The spray bar of a drone needs its middle section: a pipe that carries liquid to both sides and also serves as the shaft on which the whole bar turns.

All positions are from its middle. A feed block 26.6 wide surrounds it there, with a groove 10 wide that brings the liquid, and a 12 mm O-ring near each face. Two split bearings of 12.04 bore, 13 long, hold it at ±27.5. At each end it enters a compression fitting for 12 mm tube and must stop against a shoulder at ±208.

It carries 18 L/min, half to each side, at 10 bar, and 25 bar with the flow shut off. The O-rings and the fittings' cutting rings have to slide on over the ends. 100 a year, weight matters.

The fittings, seals and bearings all want a smooth 12 mm outside, so I start from drawn 6061-T6 tube and leave that surface alone. The wall is 1.5, which gives a 9 mm bore. At 25 bar the hoop stress is 2.5 × 9 / (2 × 1.5) = 7.5 MPa. The wall is there for the cutting rings and for handling, not for pressure.

The length is 416, from shoulder to shoulder. Both ends are faced and tapered to 10.8 over 1.5 mm, so that O-rings and cutting rings start without damage.

One 6 mm hole goes across the middle through both walls. It stays within the 10 mm groove at any angle and well clear of the O-rings. Its two mouths have 57 mm² together, near the 64 mm² of the bore, and pass 18 L/min at 5.3 m/s. The tube stays bare, so the cleaning agent must be one that aluminium withstands.

CAD program (CadQuery, mm):

```python
"""Centre bar, along z. One end is at z = 0, so the brief's middle is at z = 208."""

import cadquery as cq

BAR_D, BAR_WALL, BAR_PORT, NOZZLE_PITCH = 12, 1.5, 6, 440
BAR_TIP_D, BAR_TIP_L = 10.8, 1.5  # lead-in for O-rings and bite rings
FITTING_STOP = 12
BAR_L = NOZZLE_PITCH - 2 * FITTING_STOP


def make_outer_bar():
    bore = BAR_D - 2 * BAR_WALL
    return (
        cq.Workplane("XZ")
        .polyline([
            (bore / 2, 0),
            (BAR_TIP_D / 2, 0),
            (BAR_D / 2, BAR_TIP_L),
            (BAR_D / 2, BAR_L - BAR_TIP_L),
            (BAR_TIP_D / 2, BAR_L),
            (bore / 2, BAR_L),
        ])
        .close()
        .revolve(360, (0, 0), (0, 1))
    )


port = cq.Workplane("XZ", origin=(0, 0, BAR_L / 2)).circle(BAR_PORT / 2).extrude(BAR_D, both=True)

result = make_outer_bar().cut(port)
```
